One opening of a toddler's sorting box is a rhombus with 35 mm sides and 60° acute corners, all corners rounded to R3, cut through a 12 mm board; this loose block has to pass it. The block's axis runs through the middle of the opening, and a child should be able to put it in slightly tilted. It is chewed, thrown and used for building indoors, it must never go wholly into a small parts gauge of 31.7 mm bore and 25.4 to 57.1 mm depth, and production is 20,000 a year.

Between its parallel faces the opening is 30.3 mm wide. With 0.7 mm of play a side the block is 28.9 mm thick, less than the gauge's bore, and 53.2 mm over its long diagonal, less than the gauge's greatest depth. The block's length must therefore keep it out: at 33 mm it cannot lie across the 31.7 mm bore.

The play allows about 5° of tilt in the 12 mm board, and a plain four-sided outline has nothing that could hook.

Rounding matters most at the two acute corners, where R2.3 turns a 60° edge into one that is safe in a mouth.

Beech gives a hard, heavy block for building. It is routed as a straight prism from a thick board, together with others, so both ends are flat and parallel for stacking. They are eased to R0.8 in a sanding drum, and the block is painted.

CAD program (FreeCAD, mm):

```python
"""Rhombus block."""

from math import cos, radians, sin
import FreeCAD as App
import Part
from FreeCAD import Vector

corner_r = 3                                # one radius for the corners of all openings
rhombus_side, rhombus_angle = 35, 60
block_l = 33                                # too long to slip through an opening sideways
block_r = 0.8                               # the ends, as the sanding drum rounds them
close_play = 0.7                            # for the compact blocks, which would pass wrong openings if smaller


def polar(r, angle):
    """A point at this angle, counted anticlockwise from straight up."""
    return -r * sin(radians(angle)), r * cos(radians(angle))


def rhombus():
    x = rhombus_side / 2
    lean, y = polar(x, 90 - rhombus_angle)
    return [Vector(-x - lean, -y, 0), Vector(x - lean, -y, 0), Vector(x + lean, y, 0), Vector(lean - x, y, 0)]


def is_upright(edge):
    return abs(edge.Vertexes[0].Z - edge.Vertexes[-1].Z) > 1e-3


play = close_play

points = rhombus()
opening = Part.Face(Part.makePolygon(points + points[:1]))
block = opening.makeOffset2D(-play).extrude(Vector(0, 0, block_l))
block = block.makeFillet(corner_r - play, [e for e in block.Edges if is_upright(e)])
result = block.makeFillet(block_r, [e for e in block.Edges if not is_upright(e)])

Part.show(result)
```
